- Sits between a lifting carriage and the horizontal bar that carries a label head, and passes the head's weight from one to the other.
- Datum: the middle of the carriage's front face, which is 110 mm wide and 165 mm high.
- Carriage: four M8 threads at x = ±28 mm, 17.1 and 44.1 mm below the datum.
- Bar: 50.8 mm high, centred 30.6 mm below the datum, with clearance holes on the same pattern. It reaches far beyond the carriage on both sides.
- A hand lever on the carriage's side swings up to the bar's rear; its tip comes to about 2 mm behind the front face's plane. Fingers need about 20 mm between tip and bar.
- Load: 500 N, acting 350 mm in front of the bar.
- Indoors; 60 a year.

Bolted straight to the carriage, the bar would pass 2 mm from the lever's tip and trap the operator's fingers. This plate moves the bar forward by its own thickness. At 19.05 mm the gap becomes 21 mm.

The load tries to tip the bar about its lower edge with 500 N x 350 mm = 175 N m. That puts about 2.1 kN on each upper M8 screw, well within its preload. The plate itself is only squeezed, so aluminium is strong enough, and it adds under 1 kg to what the operator has to lift.

It measures 110 x 170 mm and covers the carriage's whole front. Four plain 9 mm holes let long screws run through bar and plate into the carriage. The outline is laser-cut, the holes are drilled in a jig, and the part is anodised.

The model, in build123d:

```python
"""Mount plate."""

import itertools
from build123d import *

THICK = 12.7
BAR = 19.05
CARRIAGE_Z = 737.5
MOUNT_W, MOUNT_H = 110, 170
DECK = 745
UNDER = DECK - THICK
YOKE_H = 50.8
YOKE_Z = UNDER - YOKE_H / 2
YOKE_BOLTS = list(itertools.product((-28, 28), (-13.5, 13.5)))
CLEAR = {3: 3.4, 4: 4.5, 5: 5.5, 6: 6.6, 8: 9, 10: 11}
DOWN = (0, 0, -1)
HANGING = (Align.CENTER, Align.CENTER, Align.MAX)


def facing(way, points):
    """Places at the points, with z pointing out of the face."""
    return [Plane(tuple(p), z_dir=way).location for p in points]


def bottom(points, z=0, at=(0, 0)):
    return facing(DOWN, [(at[0] + x, at[1] + y, z) for x, y in points])


def bore(d, depth, places):
    with Locations(*places):
        Cylinder(d / 2, depth, align=HANGING, mode=Mode.SUBTRACT)


YOKE_SEATS = [(x, YOKE_Z - CARRIAGE_Z + z) for x, z in YOKE_BOLTS]

with BuildPart() as part:
    with BuildSketch():
        RectangleRounded(MOUNT_W, MOUNT_H, 4)
    extrude(amount=BAR)
    bore(CLEAR[8], BAR, bottom(YOKE_SEATS))

result = part.part
```
